Each drive of a hanging robot has a plastic cover, held at one end by a groove and at its rounded far end by one M6 screw. This part gives that screw something to bite on.

- Datum: the underside of the robot's 25 mm aluminium plate, which may be tapped, and the vertical axis of the cover's half-round end.
- Inside of the cover: radius 77 mm at the plate, narrowing downward at 3°. The wall is 2 mm thick.
- The screw enters 12 mm below the plate, square to the wall. It is an M6 x 16 with a 1.6 mm washer.
- The motor behind ends at the axis.
- Load: a cover of under 1 kg, and the screw drawn up by hand. The cover comes off for service many times, so the thread must last.
- Dry, up to about 65 °C. 450 a year.

The cover's wall is thin plastic, so it needs a firm face right behind the screw. The outer end therefore follows the inside of the cover: radius 76.9 mm at the plate with the same 3° draft, which leaves 0.1 mm. The wall is then clamped flat and not bent.

It is milled from 6061 flat bar in two set-ups. The M6 thread is 14 mm deep and tilted by 3°, square to the wall; the screw reaches about 12 mm into it.

The block is 36 mm wide at the plate, 24 mm long and 18 mm high, with flanks that slope to an 8 mm tip. Two M4 screws go up into the plate, 10 mm to each side, through feet 5 mm thick. Their Ø8 pockets are open downward for the key and leave 3 mm to the M6 thread.

CAD program (CadQuery, mm):

```python
"""Cover block. Y points up, from the plate's underside; Z points outward, from 76.9 mm outside the axis of the cover's half-round end."""

import math
import cadquery as cq

PITCH = {3: 0.5, 4: 0.7, 5: 0.8, 6: 1, 10: 1.5, 12: 1.75}
CLEAR = {4: 4.5, 5: 5.5, 6: 6.6, 10: 11}
CORE = {3: 2.5, 4: 3.3, 5: 4.2, 6: 5, 10: 8.5, 12: 10.2}
LOBE_TIP = 355
COVER_HALF = 79
COVER_WALL = 2
COVER_DRAFT = 3
COVER_SCREW_DROP = 12
BLOCK_W, BLOCK_H, BLOCK_LENGTH, BLOCK_TIP_W, BLOCK_SCREW_X, BLOCK_SCREW_Z, BLOCK_FOOT = 36, 18, 24, 8, 10, 16, 5


def tan(angle):
    return math.tan(math.radians(angle))


def half_section(*points):
    """Radius and height, to be revolved about Z."""
    return cq.Workplane("XZ").polyline(points).close()


def drill_depth(d, depth):
    """The full diameter of a tapping drill goes two pitches past the thread."""
    return depth + 2 * PITCH[d]


def tapped(d, depth):
    """The room of a blind tapped hole, from z = 0 down."""
    core, deep = CORE[d] / 2, drill_depth(d, depth)
    return half_section(
        (0, 0), (d / 2, 0), (d / 2, -depth), (core, -depth), (core, -deep), (0, -deep - core / tan(70))
    ).revolve(360, (0, 0, 0), (0, 1, 0))


BLOCK_AT = LOBE_TIP + COVER_HALF - COVER_WALL - 0.1
COVER_SCREW = cq.Location(
    (0, -COVER_SCREW_DROP, LOBE_TIP + COVER_HALF - COVER_SCREW_DROP * tan(COVER_DRAFT)), (1, 0, 0), COVER_DRAFT
)  # square to the wall
BLOCK_R = BLOCK_AT - LOBE_TIP
BLOCK_THREAD = cq.Location((0, 0, -BLOCK_AT)) * COVER_SCREW * cq.Location((0, 0, -COVER_WALL))

# the cover's inside, with its draft
cover_inside = cq.Solid.makeCone(
    BLOCK_R, BLOCK_R - BLOCK_H * tan(COVER_DRAFT), BLOCK_H, cq.Vector(0, 0, -BLOCK_R), cq.Vector(0, -1, 0)
)

block = (
    cq.Workplane("XY")
    .polyline([
        (BLOCK_W / 2, 0),
        (-BLOCK_W / 2, 0),
        (-BLOCK_W / 2, -4),
        (-BLOCK_TIP_W / 2, -BLOCK_H),
        (BLOCK_TIP_W / 2, -BLOCK_H),
        (BLOCK_W / 2, -4),
    ])
    .close()
    .extrude(-BLOCK_LENGTH)
    .intersect(cq.Workplane(obj=cover_inside))
)
block = (
    block.copyWorkplane(cq.Workplane("XZ", origin=(0, -BLOCK_H, 0)))
    .pushPoints([(i * BLOCK_SCREW_X, -BLOCK_SCREW_Z) for i in (1, -1)])
    .cboreHole(CLEAR[4], 8, BLOCK_H - BLOCK_FOOT)
)
block = block.cut(cq.Workplane(obj=tapped(6, 14).val().moved(BLOCK_THREAD)))

result = block
```
